- Keeps loose cables in a robot's elbow from touching a spinning pinion shank.
- Datum: the motor's mounting face; distances run inward along the pinion.
- Pinion: shank 60 mm across, from 6 to 115 mm, turning at up to 2,800 rpm. Its toothed end, 50 mm across, is pushed in from the motor side after the guard is in place.
- At the far end an iron boss faces the motor at 109 mm. Its 70 mm bore holds a lip seal whose outer face is at 120 mm. The bore in front of the seal is free.
- At the near end the motor's spigot reaches in 3.2 mm.
- Load: cables 7 to 16 mm thick leaning on it, and vibration.
- No access for screws once the boss is machined.
- Dry space, indoors; 200 a year.

What is wanted is a fixed tube round the shank, held at one end only. The free 11 mm of seal bore is the one place to hold it.

I take steel tube of 75 mm outside and 65 mm inside as it is sold, in C45, and turn only its ends. The 65 mm bore clears the shank by 2.5 mm all round and lets the toothed end through.

The foot is turned to 70.05 mm over 10 mm, a 0.05 mm press fit in the 70 mm bore. It stops 1 mm short of the lip seal. The step up to 75 mm lands on the boss face at 109 mm, so the pressing depth sets itself and the seal cannot be pushed. The foot's wall is 2.5 mm, enough for cables leaning on the tube.

The other end stops 8 mm from the motor's face, 4.8 mm clear of the spigot, a gap too narrow for the thinnest cable, 7 mm. Its edges are chamfered so that they do not cut a cable.

CAD program (CadQuery, mm):

```python
"""Short guard. z = 0 is the motor's mounting face and z points toward the motor, so distances inward are negative."""

import cadquery as cq

SHRUNK = 0.0007
SHORT_REACH = 215
SEAL_FLOOR = 87
BOSS_TOP = 106
PINION_SEAL = (55, 70, 8)


def pressed(d):
    return round(d * (1 + SHRUNK), 2)


def guard(reach, edge=0.5):
    """A tube that stands in the seal's bore and keeps the harness off a pinion's shank"""
    foot, shoulder = SEAL_FLOOR + PINION_SEAL[2] + 1 - reach, BOSS_TOP - reach
    spigot = (
        cq.Workplane("XY", origin=(0, 0, foot))
        .circle(pressed(PINION_SEAL[1]) / 2)
        .extrude(shoulder - foot)
        .faces("<Z")
        .edges()
        .chamfer(edge)
    )
    return (
        cq.Workplane("XY", origin=(0, 0, shoulder))
        .circle(75 / 2)
        .extrude(-8 - shoulder)
        .edges("%CIRCLE")
        .chamfer(edge)
        .union(spigot)
        .faces(">Z")
        .workplane(origin=(0, 0, 0))
        .hole(65)
        .edges("%CIRCLE")
        .edges(cq.selectors.RadiusNthSelector(0))
        .chamfer(edge)
    )


result = guard(SHORT_REACH)
```
